- Job: the face by which a 115 kg breaker hangs on a mini loader's tool plate.
- Datum: the breaker's axis; heights from it, depths back from the plate's front face.
- Loader plate: 603 x 241 mm, 10 mm thick, square edges. It lies against the back. Its lower edge hooks into a 45° lip joined across the back; its upper edge is at height 155.
- Two latch pins at the upper side move vertically, 380 mm apart and 74 mm back. Each needs a 56 x 26 mm opening, long side across. A collar with a 10 mm wall surrounds each opening on top.
- In front: two lugs at 68 to 78 mm either side, heights −90 to 137, and a rib at 137 to 147. Cheeks 57 mm deep close both ends.
- Load: 6 kN of push from the lugs.
- Outdoors; 1,000 a year.

One bent sheet gives both faces: a flat seat for the loader plate and a flange across the latch pins. It is 10 mm S355, laser cut, bent and painted, and it welds well to the lugs and rib.

The inside bend radius is 15 mm, one and a half times the thickness. The bend starts at height 155, which leaves 8 mm above the rib for its weld.

A square edge 10 mm thick stands 10 mm clear of the corner of a 45° lip. The lip therefore meets the plate 251 mm below the bend, and the sheet runs 8 mm further for the weld. The 610 mm width leaves 7 mm of side play.

The flange reaches 100 mm back only over the middle 460 mm. That carries both collars with 2 to 3 mm of edge to spare. Outside them it stops at 55 mm.

The part in CadQuery (millimetres):

```python
"""Mount plate."""

import cadquery as cq

PLATE_T, MOUNT_W, MOUNT_TOP, MOUNT_LOW, MOUNT_R = 10, 610, 180, -104, 15
FLANGE_END, FLANGE_MID, FLANGE_W = 55, 100, 460
LATCH_X = -74
LATCH_Y = 190
LATCH_L = 56
LATCH_W = 26


def mount_flange():
    """The latch flange, from where its bend ends."""
    bend = MOUNT_R + PLATE_T
    top = cq.Workplane("XY", origin=(0, 0, MOUNT_TOP))
    flange = (
        top.center(-(FLANGE_END + bend) / 2, 0)
        .rect(FLANGE_END - bend, MOUNT_W)
        .extrude(-PLATE_T)
    )
    tongue = (
        top.center(-(FLANGE_MID + bend) / 2, 0)
        .rect(FLANGE_MID - bend, FLANGE_W)
        .extrude(-PLATE_T)
    )
    slots = (
        top.pushPoints([(LATCH_X, y) for y in (-LATCH_Y, LATCH_Y)])
        .rect(LATCH_W, LATCH_L)
        .extrude(-PLATE_T)
        .edges("|Z")
        .fillet(8)
    )
    return (
        flange.union(tongue)
        .edges("|Z")
        .filter(lambda e: abs(e.Center().y) < FLANGE_W / 2 + 1 and e.Center().x < -bend - 1)
        .fillet(15)
        .cut(slots)
    )


bend = MOUNT_R + PLATE_T
result = (
    cq.Workplane("XZ")
    .moveTo(0, MOUNT_LOW)
    .lineTo(0, MOUNT_TOP - bend)
    .tangentArcPoint((-bend, MOUNT_TOP), relative=False)
    .lineTo(-bend, MOUNT_TOP - PLATE_T)
    .radiusArc((-PLATE_T, MOUNT_TOP - bend), MOUNT_R)
    .lineTo(-PLATE_T, MOUNT_LOW)
    .close()
    .extrude(MOUNT_W / 2, both=True)
    .union(mount_flange())
)
```
